- When the lid of a fused tap-off box is unlocked, this part must throw it up, so that the isolator blades on the lid leave their contacts.
- Datum: inner face of the box floor, z up, in mm.
- Spring: 16 outside, 12 bore, standing on the floor. It is 36.5 long with the lid shut and gives 120 N; 25 further out it gives 15 N.
- Guide: a square bore, 18.1 wide at the floor and 16.5 at its roof, z 77.5. An 8 x 8 opening leads through the roof.
- Lid: a steel bar whose underside is at z 87.5 when shut. It swings about a hinge 185 away, so it slides on the part.
- Travel: 25 up, ended by the guide's roof. The lid may also be pressed 2 below its shut position.
- Insulating, near 400 V contacts; 10,000 a year.

Travel and guide set the lengths. The spring's seat lies at z 36.5 with the lid shut, and a body 16 mm high stands on it. Its top is then 25 mm under the guide's roof, which ends the stroke. Over the 185 mm to the hinge, 25 mm opens the lid about 8°.

A stem goes on through the roof to the lid's bar, 51 mm above the seat. Its nose is rounded to 2 mm, because the bar slides across it as it swings.

Below the seat a tail 11 mm wide fills the spring's 12 mm bore and keeps the coil straight. It ends 2 mm above the floor, which allows the lid's extra 2 mm.

Body, stem and tail are crossed ribs 3 mm thick, since a solid 16 mm block would cool slowly and sink. The part is moulded in flame-retardant, glass-filled polyamide. The mould parts at the seat, and both ends taper away from it by 0.6°.

CAD program (CadQuery, mm):

```python
"""Lid plunger."""

import cadquery as cq

DRAFT = 0.6
BOX_T = 1.5
LID_TOP = 92
PLUNGER_SPARE = 2
PLUNGER_W = 16.4
PLUNGER_BODY = 16
PLUNGER_STEM = 8
PLUNGER_RIB = 3
PLUNGER_TAIL, PLUNGER_NOSE_R = 11, 2
LID_SPRING_L = 36.5


def flat(z, up=1):
    return cq.Plane(origin=(0, 0, z), xDir=(1, 0, 0), normal=(0, 0, up))


# z = 0 is the seat of its spring. Crossed ribs form its body, its stem and the tail that guides the spring.
top = LID_TOP - 3 * BOX_T - LID_SPRING_L
plunger = (
    cq.Workplane("XY")
    .placeSketch(cq.Sketch().rect(PLUNGER_W, PLUNGER_W).vertices().fillet(1))
    .extrude(PLUNGER_RIB, taper=DRAFT)
)
for width, end in ((PLUNGER_STEM, top), (PLUNGER_W, PLUNGER_BODY), (PLUNGER_TAIL, PLUNGER_SPARE - LID_SPRING_L)):
    for size in ((width, PLUNGER_RIB), (PLUNGER_RIB, width)):
        rib = cq.Workplane(flat(0, 1 if end > 0 else -1)).rect(*size).extrude(abs(end), taper=DRAFT)
        plunger = plunger.union(rib)

# A rounded nose slides on the interlock bar.
nose = (
    cq.Workplane("XZ")
    .moveTo(0, top)
    .lineTo(PLUNGER_STEM / 2 - PLUNGER_NOSE_R, top)
    .tangentArcPoint((PLUNGER_STEM / 2, top - PLUNGER_NOSE_R), relative=False)
    .lineTo(PLUNGER_STEM / 2, top - PLUNGER_STEM)
    .lineTo(PLUNGER_W, top + 1)
    .lineTo(0, top + 1)
    .close()
    .revolve(360, (0, 0, 0), (0, 1, 0))
)

result = plunger.cut(nose)
```
